Two hundred covers a year close the far end of a linear axis's aluminium beam, 75 wide and 100 high with 4 mm corners, and must come off by hand or with a pin whenever the belt is tensioned. Measured from the middle of the beam's underside, its end has four 4.2 mm core holes at ±31.5 across, 17.5 and 90 up, and two 7 mm holes through the inner side walls, 32.5 up and 21.7 in from the end, where the walls' inner faces stand ±25 across; an open 8.2 mm slot in each side of the beam leads to its hole. A tensioner block projects 3 mm from the beam's end, within ±30 across and between 48 and 88 up, its upper corners sloping from ±30 at 82 up to ±24.8 at 88; the cover carries no load and works in dry indoor air.

A mould would not pay for 200 a year, so I print the cap in PA12 in one piece with its pegs and hooks. It repeats the beam's outline and is 5 mm thick. The back is hollowed 3.2 mm deep, which clears the tensioner block by 0.2 and leaves a 1.8 mm skin, stiffened by a 2 mm rim and two ribs.

Four 3.8 mm pegs, 7 long, locate it in the core holes. Two hooks, 3 thick and 4 wide, run along the inner walls, and their barbs reach 0.7 mm into the side holes. Snapping in bends each hook by 0.7 over 19 mm, a strain of 1.5 x 3 x 0.7 / 19² = 0.9 per cent, which PA12 stands repeatedly. Pressing the barbs inward through the holes frees the cap.

CAD program (CadQuery, mm):

```python
"""End cap."""

import cadquery as cq

BOTH = (-1, 1)
EDGE = 0.5  # chamfer of the pegs' tips

BEAM_W = 75
BEAM_H = 100
BEAM_R = 4
RAIL_UP = 54
SLOT_SPACING = 43
PEG_D = 3.8
PEG_L = 7
CELL_HALF = 25
CORES = [(side * 31.5, z) for side in BOTH for z in (17.5, 90)]
SLOT_UPS = [RAIL_UP + side * SLOT_SPACING / 2 for side in BOTH]
EAR_T = 3
CAP_T, CAP_ROUND = 5, 1
CAP_RIB, CAP_BOSS_D, CAP_RECESS_DEPTH = 2, 9, EAR_T + 0.2  # the back is hollow within a rim and ribs, and takes the projecting end of the tensioner block
HOOK_L, HOOK_T, HOOK_W, HOOK_PLAY, RAMP_L, BARB, BARB_X = 23, 3, 4, 0.3, 3, 0.7, 19
HOOK_Y, BARB_Y = CELL_HALF - HOOK_PLAY, CELL_HALF + BARB
HOOK = [(0, HOOK_Y - HOOK_T), (0, HOOK_Y), (-BARB_X, HOOK_Y), (-BARB_X, BARB_Y), (RAMP_L - HOOK_L, BARB_Y), (-HOOK_L, HOOK_Y - HOOK_PLAY), (-HOOK_L, HOOK_Y - HOOK_T)]


cap = (
    cq.Workplane("YZ")
    .center(0, BEAM_H / 2)
    .rect(BEAM_W, BEAM_H)
    .extrude(CAP_T)
    .edges("|X")
    .fillet(BEAM_R)
    .faces(">X")
    .edges()
    .fillet(CAP_ROUND)
)
recess = (
    cq.Workplane("YZ")
    .center(0, BEAM_H / 2)
    .rect(BEAM_W - 2 * CAP_RIB, BEAM_H - 2 * CAP_RIB)
    .extrude(CAP_RECESS_DEPTH)
    .edges("|X")
    .fillet(BEAM_R - CAP_RIB)
)
cross_rib = cq.Workplane("YZ").center(0, SLOT_UPS[0]).rect(BEAM_W, HOOK_W).extrude(CAP_RECESS_DEPTH)
upright_rib = cq.Workplane("YZ").center(0, SLOT_UPS[0] / 2).rect(CAP_RIB, SLOT_UPS[0]).extrude(CAP_RECESS_DEPTH)
bosses = cq.Workplane("YZ").pushPoints(CORES).circle(CAP_BOSS_D / 2).extrude(CAP_RECESS_DEPTH)
pegs = cq.Workplane("YZ").pushPoints(CORES).circle(PEG_D / 2).extrude(-PEG_L)
cap = (
    cap.cut(recess)
    .union(cross_rib)
    .union(upright_rib)
    .union(bosses)
    .union(pegs)
    .faces("<X")
    .edges()
    .chamfer(EDGE)
)
for side in BOTH:
    hook = (
        cq.Workplane("XY", origin=(0, 0, SLOT_UPS[0]))
        .polyline([(x, side * y) for x, y in HOOK])
        .close()
        .extrude(HOOK_W / 2, both=True)
    )
    cap = cap.union(hook)

result = cap
```
